- Joins the tops of a lantern's two side tubes and guides its sliding chimney. Datum: the level of its top face.
- Tubes enter left and right, centred 15 mm down. Each is 14.2 mm high and 12 mm deep, or 14.8 mm over its ribs.
- The chimney is 55 mm across and slides upright through the top. Ribs on it, 57 mm across, must land on the top when the glass is out.
- A spring round the chimney, 59.4 mm outside, pushes up under the top with 5 to 7 N.
- Two chimney tabs reach 31.6 mm from the axis. Upward travel must end when their upper faces are 11.5 mm down, against a 30 N pull.
- The chimney's wide foot can rise to 38 mm below the datum.
- Painted assembly, indoors. Annual need: 50,000.

Guide, spring seat and stop all fit in one drawn shell of 0.4 mm DC01. The top has a 55.6 mm hole, which leaves the chimney 0.3 mm play all round for paint. The ribs, at 57 mm, cannot pass it. The lip left round the hole takes the spring.

Inside, the sleeve steps from 30.9 mm radius to 32.3 mm, between about 11 and 12 mm below the top. The tabs run freely in the wider part and overlap the step by 0.7 mm, so no separate stop is needed. The spring has 1.2 mm clearance in the narrower part.

The tube ports are pierced after drawing, so they keep their shape. Below them the wall flares to a curled skirt 78.6 mm across, which stiffens the edge. The shell ends 33.8 mm down, above the chimney's foot.

The model, in CadQuery:

```python
"""Chamber."""

from math import copysign, tan
import cadquery as cq

T = 0.4
PLAY = 0.3  # in painted joints
CHAMBER_TOP = 212
FOOT_R = 57
CHIMNEY_R = 27.5
SLEEVE = ((0, 0, 0), (31.3, 0, 1.8), (31.3, -10.6, 1.4), (32.7, -12, 1.4), (32.7, -25.5, 0))
CHAMBER = [*SLEEVE[:-1], (32.7, -27, 3), (39.3, -31.5, 1.5), (39.3, -33.8, 1), (37.7, -33.8, 0)]
TUBE_TOP = 197
PORT_HALF = [(0, 7.8, 0), (0.9, 7.2, 0.5), (6.1, 6.6, 2.1), (6.1, 2.95, 0.9), (7.5, 1.45, 1.6), (7.5, -1.45, 1.6), (6.1, -2.95, 0.9), (6.1, -6.6, 2.1), (0.9, -7.2, 0.5)]  # (y, z) of the hole for a tube's end
PORT = PORT_HALF + [(-y, -z, r) for y, z, r in PORT_HALF]


def shifted(rows, d):
    """The rows moved d to their right."""
    points = [cq.Vector(x, y) for x, y, _ in rows]
    ways = [(b - a).normalized() for a, b in zip(points, points[1:])]
    moved = []
    for (x, y, r), u, v in zip(rows, ways[:1] + ways, ways + ways[-1:]):
        mitre = (u + v) * (d / (1 + u.dot(v)))
        moved.append((x + mitre.y, y - mitre.x, r and max(r + d * copysign(1, u.cross(v).z), 0)))
    return moved


def outline(workplane, rows):
    """The closed line through rows of (x, y, radius), rounded at its corners; the first of them is a sharp corner."""
    points = [cq.Vector(x, y) for x, y, _ in rows]
    line = workplane.moveTo(points[0].x, points[0].y)
    for a, b, c, row in zip(points, points[1:], points[2:] + points[:1], rows[1:]):
        u, v = (b - a).normalized(), (c - b).normalized()
        reach = row[-1] and row[-1] * tan(u.getAngle(v) / 2)
        start = b - u * reach
        line = line.lineTo(start.x, start.y)
        if reach:
            end = b + v * reach
            line = line.tangentArcPoint((end.x, end.y), relative=False)
    return line.close()


def strip(workplane, rows, t=T):
    """Section of a sheet that lies to the right of the rows."""
    return outline(workplane, rows + shifted(rows, t)[::-1])


def ports(z):
    """The way of the two tubes through a wall."""
    return outline(cq.Workplane("YZ", origin=(0, 0, z)), PORT).extrude(FOOT_R, both=True)


chamber = (
    strip(cq.Workplane("XZ"), CHAMBER)
    .revolve(360, (0, 0, 0), (0, 1, 0))
    .cut(cq.Workplane("XY").circle(CHIMNEY_R + PLAY).extrude(-1))
    .cut(ports(TUBE_TOP - CHAMBER_TOP))
)

result = chamber
```
